When the blade of our mower is declutched, its belts go slack while the engine's pulley keeps turning. They must then stand off the pulley instead of being dragged along. Design the piece that sees to it; 300 a year.

Datum is the pulley's axis and the face of the upright plate behind it. The pulley is 107 mm across its rim, flush with the belts' backs, and reaches from 6 to 66 mm off the plate. The belts come in over its top from the right, wrap round its left side and leave downwards, leaning 3.6° to the right. The plate has two M6 threads: 45 mm left and 77 mm up, and 86 mm left and 20 mm up. Bolt heads stand on the plate 45 mm left of the axis, 45 mm above and below it. It must go on from the left after the belts are in place. A belt can slap with 20 N.

A slack belt that cannot bulge outwards lifts itself out of the grooves. So I put two fingers just outside it, one over the top of the pulley and one on the left, 9 to 25 mm below the axis, where the belts run off. Both stand 3.5 mm outside the pulley's rim. That leaves 3.5 mm to the belts' backs at the top and 4 to 5 mm on the left, where the belts lean away from the finger: clear in normal running, close enough to act at once.

The fingers cover the pulley's whole width, to 66 mm off the plate. Each is 16 mm wide and 3 mm thick. A slap of 20 N at the tip, 60 mm from the bend, gives 50 N/mm².

One L-shaped blank joins them, laser-cut from S235 with both fingers folded up. It passes outside the bolt heads and is open to the right and below, so it slides in from the left over fitted belts. Two M6 screws hold it. It is zinc-plated.

The part in build123d (millimetres):

```python
"""Belt keeper. The origin is on the pulley's axis, at the plate's face; x runs to the left, y down and z off the plate."""

from math import atan2, cos, degrees, dist, radians, sin
from build123d import *

def polar(centre, radius, angle):
    return (centre[0] + radius * cos(radians(angle)), centre[1] + radius * sin(radians(angle)))


def heading(a, b):
    return degrees(atan2(b[1] - a[1], b[0] - a[0]))


CLEAR = {3: 3.2, 4: 4.5, 6: 6.6, 8: 9, 10: 11, 12: 13, 16: 17}
PULLEY_R = 50
GROOVE_STEP = 19
GROOVE_EDGE = 11
GROOVE_OVER = 3.5
ENGINE_PULLEY_L = 2 * GROOVE_EDGE + 2 * GROOVE_STEP
KEEPER_T, KEEPER_W, KEEPER_GAP, KEEPER_DROP, KEEPER_SCREWS = 3, 16, 3.5, 9, [(45, 77), (86, 20)]  # the side finger's drop below the pulley's axis, and the screws (left, up) from it


def rounded(corners):
    """A face through corners (x, y) or (x, y, radius)."""
    clockwise = sum(a[0] * b[1] - a[1] * b[0] for a, b in zip(corners, corners[1:] + corners[:1])) < 0
    with BuildSketch(mode=Mode.PRIVATE) as sketch:
        with BuildLine():
            Polyline([c[:2] for c in corners[::-1 if clockwise else 1]], close=True)
        make_face()
        for x, y, radius in (c for c in corners if len(c) == 3):
            fillet(sketch.vertices().sort_by_distance((x, y, 0))[0], radius)
    return sketch.sketch.face()


def flange(a, b, t, r, reach, taper=0):
    """A flange folded up square from the edge a to b of a sheet that lies left of that edge."""
    edge = Plane((*a, 0), x_dir=(*polar((0, 0), 1, heading(a, b)), 0), z_dir=(0, 0, 1))
    length = dist(a, b)
    with BuildPart(mode=Mode.PRIVATE) as part:
        with BuildSketch(Plane.XZ):
            Rectangle(length, t, align=Align.MIN)
        revolve(axis=Axis((0, 0, r + t), (-1, 0, 0)), revolution_arc=90)
        with BuildSketch(Plane.XZ.offset(r)):
            add(rounded([(0, r + t), (length, r + t), (length - taper, r + t + reach), (taper, r + t + reach)]))
        extrude(amount=t)
    return edge * part.part


def holes(places, d):
    """Round holes in the sketch that is open."""
    add([Pos(x, y) * Face(Wire.make_circle(d / 2)) for x, y in places], mode=Mode.SUBTRACT)


half, edge = KEEPER_W / 2, PULLEY_R + GROOVE_OVER + KEEPER_GAP + 2 * KEEPER_T
near, far = KEEPER_DROP, KEEPER_DROP + KEEPER_W
inner, top, side = edge + 4, KEEPER_SCREWS[0][1] + 9, KEEPER_SCREWS[1][0] + 9
with BuildPart() as part:
    with BuildSketch():
        add(rounded([(-half, -edge), (half, -edge), (half, -inner, 1), (inner - 14, -inner, 5), (inner, 14 - inner, 5), (inner, near, 1), (edge, near), (edge, far),
                     (side, far, 6), (side, -50, 10), (60, -top, 10), (-half, -top, 6)]))
        holes([(y, -z) for y, z in KEEPER_SCREWS], CLEAR[6])
    extrude(amount=KEEPER_T)
    add([flange(a, b, KEEPER_T, KEEPER_T, ENGINE_PULLEY_L) for a, b in (((half, -edge), (-half, -edge)), ((edge, far), (edge, near)))])

result = part.part
```
